Rotor journals of 20 to 90 mm run at up to 1500 rpm on pairs of rollers in a balancing machine, and each journal may lie slightly askew. A roller turns on a 6204 ball bearing (47 mm outside, 14 mm wide) whose inner side lies 3.5 mm from the face of the roller carrier, and the axes of a pair are 103 mm apart. The smallest journal presses hardest, with up to 1720 N at rest; a roller's run-out must not appear at the rotor's speed, where it would be read as unbalance, and 160 rollers a year are needed for a workshop with metal dust.

A diameter of 100 mm leaves 3 mm between the two rollers and is above the largest journal. The roller then turns at no more than 90 / 100 of the rotor's speed, and its eccentricity can be told from unbalance. Its ovality can't under a 50 mm journal: the roller makes half a turn to the rotor's one, and its two high spots come round at the rotor's speed. The tread must therefore be ground round within 0.002 mm; the two rollers can then still shift the journal sideways by 0.001 / (51.5 / 75) = 0.0015 mm, which is read as that much eccentricity of the rotor.

If a 20 mm journal touched the full 18 mm between the edge chamfers, the contact pressure would be 0.418 √(1720 x 210,000 / (18 x 8.33)) = 650 MPa. The tread is crowned by 0.1 mm so that an askew journal doesn't ride on an edge, and this raises the pressure further. Hence 100Cr6, turned, hardened through, then ground on crown and bearing seat.

The bearing sits between a 2.5 mm lip, which clears the carrier by 1 mm, and a circlip. The floors of the circlip groove and the grinding run-out have 0.5 mm radii, because sharp corners could crack in the quench.

The part in FreeCAD (millimetres):

```python
"""Roller. z is its axis and points away from the carrier; z = 0 is the lip's face, 1 mm from the carrier's."""

import FreeCAD as App
import Part
from FreeCAD import Vector

ROLLER_D = 100
ROLLER_W = 20
ROLLER_CROWN = 0.1
ROLLER_LIP = 2.5
ROLLER_OD = 47
ROLLER_BEARING_W = 14
CIRCLIP_GROOVE_D, CIRCLIP_T = 49.5, 1.75  # DIN 472 for bore 47
QUENCH_R = 0.5  # rounds the floors of the hardened grooves
PRESS = 0.01
Z = Vector(0, 0, 1)


def groove_cutter(floor, low, high):
    """A disc about z with rounded rims."""
    disc = Part.makeCylinder(floor / 2, high - low, Vector(0, 0, low))
    rims = [e for e in disc.Edges if isinstance(e.Curve, Part.Circle)]
    return disc.makeFillet(QUENCH_R, rims)


ROLLER_SEAT_D = ROLLER_OD - 2 * PRESS  # housing seat 6204, N7
ROLLER_GROOVES = {name: (d + 2 * QUENCH_R, (at, at + CIRCLIP_T + 0.1))
                  for name, d, at in (("grinding run-out", ROLLER_OD + 0.5, ROLLER_LIP), ("circlip groove", CIRCLIP_GROOVE_D, ROLLER_LIP + ROLLER_BEARING_W))}

r = ROLLER_D / 2
corners = [Vector(x, 0, z) for x, z in ((r - ROLLER_CROWN, 1), (r - 1, 0), (0, 0), (0, ROLLER_W), (r - 1, ROLLER_W), (r - ROLLER_CROWN, ROLLER_W - 1))]
sides = Part.makePolygon(corners)
crown = Part.Arc(corners[-1], Vector(r, 0, ROLLER_W / 2), corners[0]).toShape()
profile = Part.Face(Part.Wire(sides.Edges + [crown]))
roller = profile.revolve(Vector(0, 0, 0), Z, 360)

roller = roller.cut(Part.makeCylinder(ROLLER_OD / 2 - 3, ROLLER_W + 2, Vector(0, 0, -1)))
roller = roller.cut(Part.makeCylinder(ROLLER_SEAT_D / 2, ROLLER_W, Vector(0, 0, ROLLER_LIP)))
for floor, (low, high) in ROLLER_GROOVES.values():
    roller = roller.cut(groove_cutter(floor, low, high))

result = roller.removeSplitter()
Part.show(result)
```
